A finger hook on the side of a camera's mirror box lifts the mirror inside. This part carries the hook, passes through the box wall and turns a small lever on the inside.

Distances are outward from the wall's outer face, along the pivot's axis:
- Wall: 4 mm thick, with a 5 mm bore as bearing.
- Hook: a 1 mm plate with a disc 14 mm across, its inner face at 13.5 mm; three holes for M1.6 countersunk screws on a 9.8 mm circle, the first 45° anticlockwise from the hook's arm, seen from outside.
- Inner lever: 3 mm thick, from -4.1 to -7.1 mm, with a hexagon socket 4 mm across flats, one corner on its centre line. Seen from outside, that line stands 79° clockwise from the hook's arm.
- A fixed plate lies 6 mm behind the axis and reaches out to 4.5 mm.
- Swing: 24°. Rough use: 30 N at 36 mm.
- Black, as it stands near the light path; 150 a year.

Rough use puts 30 x 36 = 1,080 N mm through this part, and the smallest section decides. That is the hexagon, 3.97 mm across flats. Taken as the circle inside it, the shear stress is about 88 MPa, which free-cutting brass C360 can carry. Brass also runs well in the aluminium wall and taps cleanly.

The hub is turned in one piece, its hexagon milled, then drilled, tapped and painted black. The shaft, the hexagon's flats and the threads are masked and stay bare: a coat of only 0.02 mm a side would take up the 0.04 mm of play in the bore and the 0.03 mm in the lever's socket. The shaft is 4.96 mm across for the 5 mm bore. Outside the wall it grows to 11.6 mm, which passes the fixed plate with 0.2 mm to spare.

The last 4 mm under the hook are 13.4 mm across. They lie beyond the plate's edge, and leave 1 mm of metal outside the M1.6 threads. The hexagon is milled at the angle that sets hook and inner lever 79° apart.

The model, in FreeCAD:

```python
"""Hook hub.

z runs outward from the hook's inner face, so the wall's outer face is at z = -13.5.
x runs along the hook's arm.
"""

from math import atan2, cos, degrees, radians, sin
import FreeCAD as App
import Part
from FreeCAD import Vector

BOX_X = 25
BOX_WALL = 4
PIVOT = (-10, 51.5)
HOOK_X = -38.5
HOOK_ANGLE = 45
HOOK_PCD = 9.8
MIRROR_HINGE = (-15, 49.5)
MIRROR_ANGLE = 45
CRANK = 6
INNER_T = 3
HUB_HEX = 4


def polar(r, angle, at=(0, 0)):
    return at[0] + r * cos(radians(angle)), at[1] + r * sin(radians(angle))


def bearing(a, b):
    return degrees(atan2(b[1] - a[1], b[0] - a[0]))


CRANK_PIN = polar(CRANK, 180 + MIRROR_ANGLE, MIRROR_HINGE)

HOOK_SCREWS = [polar(HOOK_PCD / 2, 45 + 120 * k) for k in range(3)]
HUB_WALL = HOOK_X + BOX_X
HUB_END = HUB_WALL - BOX_WALL - 0.1 - INNER_T
HUB = [(0, 0), (0, HUB_END), (4.96, HUB_END), (4.96, HUB_WALL + 0.05), (11.6, HUB_WALL + 0.05), (11.6, -4), (13.4, -4), (13.4, 0)]

profile = Part.makePolygon([Vector(d / 2, 0, z) for d, z in HUB + HUB[:1]])
hub = Part.Face(profile).revolve(Vector(0, 0, 0), Vector(0, 0, 1), 360)
for x, y in HOOK_SCREWS:
    hub = hub.cut(Part.makeCylinder(1.6 / 2, 4.2, Vector(x, y, 0), Vector(0, 0, -1)))

# hexagon for the inner lever
hex_radius = (HUB_HEX / 2 - 0.015) / cos(radians(30))
hex_angle = 180 - HOOK_ANGLE - bearing(PIVOT, CRANK_PIN)
corners = [Vector(*polar(hex_radius, hex_angle + 60 * k), HUB_END) for k in range(6)]
hexagon = Part.Face(Part.makePolygon(corners + corners[:1])).extrude(Vector(0, 0, INNER_T))
around_hexagon = Part.makeCylinder(4, INNER_T, Vector(0, 0, HUB_END)).cut(hexagon)

result = hub.cut(around_hexagon)
Part.show(result)
```
